- Plug blade of a surge cartridge; one at each end, the same piece in both places.
- Datum: x 0 on the cartridge's centre plane, z 0 at its underside.
- Below: a floor slot 7.5×2 centred at x −2, then a spring socket that grips near z −5.5 with 36 N a side and is set for a 1 mm blade. Free down to z −13.5, the socket's floor.
- Plastic carrier: the blade slides in from −x through a slot 1.24 wide. The slot ends at x −0.6 against a cheek that reaches from z 0 to z 6; behind it a web stands at x 0.4.
- Sleeve closes the −x side at x −7.9. A shroud on the floor fills x −7 to −5.75 up to z 4.
- Soldered or welded on its flat: a 7 mm tab at z 6.2 to 13.2, or a braid end at z 13.5 to 17.5.
- 22 N when unplugged; 40 kA 8/20 µs surge, about 20,000 A²s.
- 400,000 a year.

With everything joined to its flat faces, the blade needs no bends. It is blanked in one stroke from 1 mm brass and tinned, and it can be used at either end. Brass is stiff enough to plug and cheaper than bronze, and nothing here has to spring.

The plug end is 7 mm wide and 10 mm long, with its corners cut back 1 mm to find the slot. A notch 6.1 mm high takes the carrier's cheek: the shoulder above it carries the 22 N pull, and the one below carries the push. No rivet is needed, since the sleeve shuts the blade in.

Above z 6, clear of the shroud, the blade widens to x −7.65, close to the sleeve, and it runs up to z 17.5 to give room for the tab or the braid.

Beside the notch 4.9 mm of width remains. A full surge warms that neck by 20,000 × 6.2e-8 / ((4.9e-6)² × 3.2e6) ≈ 16 K, which is harmless.

CAD program (build123d, mm):

```python
"""Plug contact."""

from build123d import *

SNUG = 0.1
SLACK = 0.25
BAR_W = 7
BLADE_X = -2
BLADE_T = 1
BLADE_L = 10
BLADE_HEAD = 17.5
CART_W = 17.6
SIDE_SKIN = 0.9
WEB_X = 0.4
SLOT_X, CHEEK_H = -0.6, 6  # end of the blades' slots


def outline(*points):
    """A polygon through points, in the open sketch."""
    Polygon(*points, align=None)


def tongue_outline(width, heel, head):
    """Outline (x, z) of the blade: its notch takes the end of its slot, and its back lies at the sleeve from heel to head."""
    right, notch = BLADE_X + BAR_W / 2, CHEEK_H + SNUG
    left, back, front = right - width, SIDE_SKIN + SLACK - CART_W / 2, WEB_X - 0.1
    return [(left + 1, -BLADE_L), (right - 1, -BLADE_L), (right, 1 - BLADE_L), (right, 0), (SLOT_X, 0), (SLOT_X, notch), (front, notch),
            (front, head), (back, head), (back, heel), (left, heel), (left, 1 - BLADE_L)]


with BuildPart() as blade:
    with BuildSketch(Plane.XZ):
        outline(*tongue_outline(BAR_W, CHEEK_H, BLADE_HEAD))  # the heel stands above the bay's shroud
        fillet(vertices().filter_by(lambda corner: abs(corner.Y) > CHEEK_H + 1), BLADE_T)
    extrude(amount=BLADE_T / 2, both=True)

result = blade.part
```
